A NEMA 17 motor of 0.3 kg (42 mm square, 22 mm pilot, M3 threads on a 31 mm square) has to hang under the deck of a syringe pump and drive a belt to a screw above. Taking the motor's front face as x 0, its axis as y 0 and the deck's underside as z 0, the axis lies at z −31.5 mm and must shift by 2 mm up or down to tension the belt; M4 screws come up at x 15, y ±27 mm, and the upper pulley, 28 mm across, reaches 1 mm below the deck between x 14.5 and 24.5 mm. The belt's working pull is 175 N mm / 6.4 mm = 27 N, 80 mm is free below the deck, the space is dry, and 400 are made a year.

Deck and motor face stand at right angles, so an L of 2 mm DC01 steel joins them: laser-cut, bent once and zinc-plated. The belt pulls upward, parallel to the motor plate but 18.5 mm in front of its middle, so it also bends the plate. With twice the working pull on the shaft, to allow for the belt's tension, that is 54 N × 18.5 mm = 1000 N mm on a section of 72 × 2² / 6 = 48 mm³, or 21 MPa, where DC01 yields at 140 MPa or more.

The four M3 holes and the 22.5 mm pilot opening are slots with 4 mm between end centres. They let the motor move 2 mm either way, so the belt goes on slack and is then tensioned.

The foot reaches 23 mm from the motor face. A 37 mm wide notch is cut into it from x 11 mm outward, because pulley and belt pass through there; the pulley keeps 3.5 mm from the notch's end. That leaves two arms, each 17.5 mm wide, with the M4 holes nearly in their middle. This is what sets the 72 mm width.

The motor plate is 58 mm deep, which leaves 7.3 mm of metal below the lowest slots.

The model, in build123d:

```python
"""Motor bracket."""

from build123d import *

SHEET = 1.5
AXIS_Z = 11.5
POCKET_W = 37
CENTRES = 44.5
MOTOR_X = 4
MOTOR_PITCH = 31
MOTOR_PILOT = 22
BRACKET_T, BRACKET_W, BRACKET_H, BRACKET_FOOT, TENSION = 2, 72, 58, 23, 4
BRACKET_SCREWS = [(19, y) for y in (-27, 27)]
CLEAR = {3: 3.4, 4: 4.5, 5: 5.5, 6: 6.6, 8: 9}
MOTOR_DROP = CENTRES - AXIS_Z - SHEET


def motor_slots():
    with BuildSketch() as slots:  # NEMA 17, slotted to tension the belt
        with Locations((0, -MOTOR_DROP)):
            SlotCenterToCenter(TENSION, MOTOR_PILOT + 0.5, rotation=90)
            with GridLocations(MOTOR_PITCH, MOTOR_PITCH, 2, 2):
                SlotCenterToCenter(TENSION, CLEAR[3], rotation=90)
    return slots.sketch


def bracket_foot_cutouts():
    with BuildSketch() as cutouts:
        with Locations((BRACKET_FOOT, 0)):
            RectangleRounded(2 * (BRACKET_FOOT - 11), POCKET_W, 2)
        with Locations([(x - MOTOR_X, y) for x, y in BRACKET_SCREWS]):
            Circle(CLEAR[4] / 2)
    return cutouts.sketch


mid = BRACKET_T / 2
with BuildPart() as bracket:
    with BuildSketch(Plane.XZ):
        with BuildLine():
            FilletPolyline((mid, -BRACKET_H), (mid, -mid), (BRACKET_FOOT, -mid), radius=BRACKET_T + mid)
        trace(line_width=BRACKET_T)
    extrude(amount=BRACKET_W / 2, both=True)
    with BuildSketch(Plane.YZ):
        add(motor_slots())
    extrude(amount=BRACKET_T, mode=Mode.SUBTRACT)
    extrude(bracket_foot_cutouts(), -BRACKET_T, mode=Mode.SUBTRACT)

result = bracket.part
```
